People in front of the robot should see a blue line of light when it is live. This part brings the light out through the black cap on the column. Heights are from the cap's rim, radii from its axis, which leans 10° to the front; up is along it.

Twelve blue LEDs shine straight up from a board whose top is at 11.6 mm. They are spread over 126° round the front, at radii between 48 and 51 mm. The cap's wall has a slot from 14.5 to 17.5 mm high, 140° long, with its ends rounded by 1.2 mm. There the cap's outside is a cone, 60.0 mm in radius at the slot's foot and 58.0 at its top; the inside is about 2.7 mm further in. The part goes in from the front and should end flush with the cone. It carries no load. Make it for 1,000 robots a year.

Light that leaves the board upward has to turn through about a right angle. A sloping facet over the LEDs does that by total reflection. It runs 3 mm outward while rising 2.6 mm, so upright rays meet it at 41°; polycarbonate reflects everything beyond about 39°. The rays run on outward, some 8° below the rim's plane and so, in front, 18° below level.

The facet is polished. The face that shows is frosted, to let the light out and spread it: it leans 34° from the axis, so the rays meet it at about 42°, and a clear face would throw them back. That face follows the cap's cone, but its lower edge is cut back to 59.5 mm radius, so that it isn't sharp.

The strip is 2.9 mm high, which leaves 0.05 mm above and below for glue. It is moulded in a two-plate mould, parted at the middle of the rounded ends. Along the facet and the face that shows, which both spread toward the foot, the parting steps down to their lower edges. The prism behind the wall has plain square ends that stand free inside the cap, and one of them takes the gate, out of sight.

The part in CadQuery (millimetres):

```python
"""Light guide. A polished facet over the LEDs turns their light outward; the face that shows is frosted. The prism's square ends stand free in the cap, and one has the gate."""

import math

import cadquery as cq

CAP_R, CAP_LEDGE, CAP_CROWN = 73, (66.5, 5), (51.5, 27)
LIGHT_Z, LIGHT_H, LIGHT_ARC, LIGHT_END_R, LIGHT_OUTER = 14.5, 3, 140, 1.2, 59.5
LIGHT_PRISM, LIGHT_PRISM_END, LIGHT_FACET = (48, 52), 17, (3, 0.3)  # the guide's inner edge, and x of its ends; its facet: wide, land under it


def cap_form():
    """The cap's cone about its own axis, no wider than the guide."""
    (ledge_r, ledge_z), (crown_r, crown_z) = CAP_LEDGE, CAP_CROWN
    blunt_z = ledge_z + (ledge_r - LIGHT_OUTER) * (crown_z - ledge_z) / (ledge_r - crown_r)
    return (
        cq.Workplane("XZ")
        .polyline([(0, 0), (-LIGHT_OUTER, 0), (-LIGHT_OUTER, blunt_z),  # blunts the lower edge
                   (-crown_r, crown_z), (0, crown_z)])
        .close()
        .revolve(360, (0, 0, 0), (0, 1, 0))
    )


def sector(inner, outer, angle, z):
    """Part of a ring, centred on +x."""
    c, s = math.cos(math.radians(angle / 2)), math.sin(math.radians(angle / 2))
    return (
        cq.Workplane("XY", origin=(0, 0, z))
        .moveTo(inner * c, -inner * s)
        .lineTo(outer * c, -outer * s)
        .threePointArc((outer, 0), (outer * c, outer * s))
        .lineTo(inner * c, inner * s)
        .threePointArc((inner, 0), (inner * c, -inner * s))
        .close()
    )


def light_slot(play=0.0, outer=CAP_R):
    return (
        sector(LIGHT_PRISM[1], outer, LIGHT_ARC, LIGHT_Z + play)
        .extrude(LIGHT_H - 2 * play)
        .edges()
        .filter(lambda e: e.geomType() == "LINE" and e.Length() > LIGHT_H)
        .fillet(LIGHT_END_R)
    )


(inner, outer), (wide, land), play = LIGHT_PRISM, LIGHT_FACET, 0.05
low, high = LIGHT_Z + play, LIGHT_Z + LIGHT_H - play

prism = (
    cq.Workplane("XZ")
    .polyline([(-inner, low), (-outer, low), (-outer, high), (-inner - wide, high), (-inner, low + land)])
    .close()
    .revolve(360, (0, 0, 0), (0, 1, 0))
)
front = (
    cq.Workplane("XY")
    .box(CAP_R, 2 * CAP_R, CAP_CROWN[1], centered=(False, True, False))
    .translate((LIGHT_PRISM_END, 0, 0))
)
guide = light_slot(play).intersect(cap_form()).union(prism.intersect(front))

result = guide
```
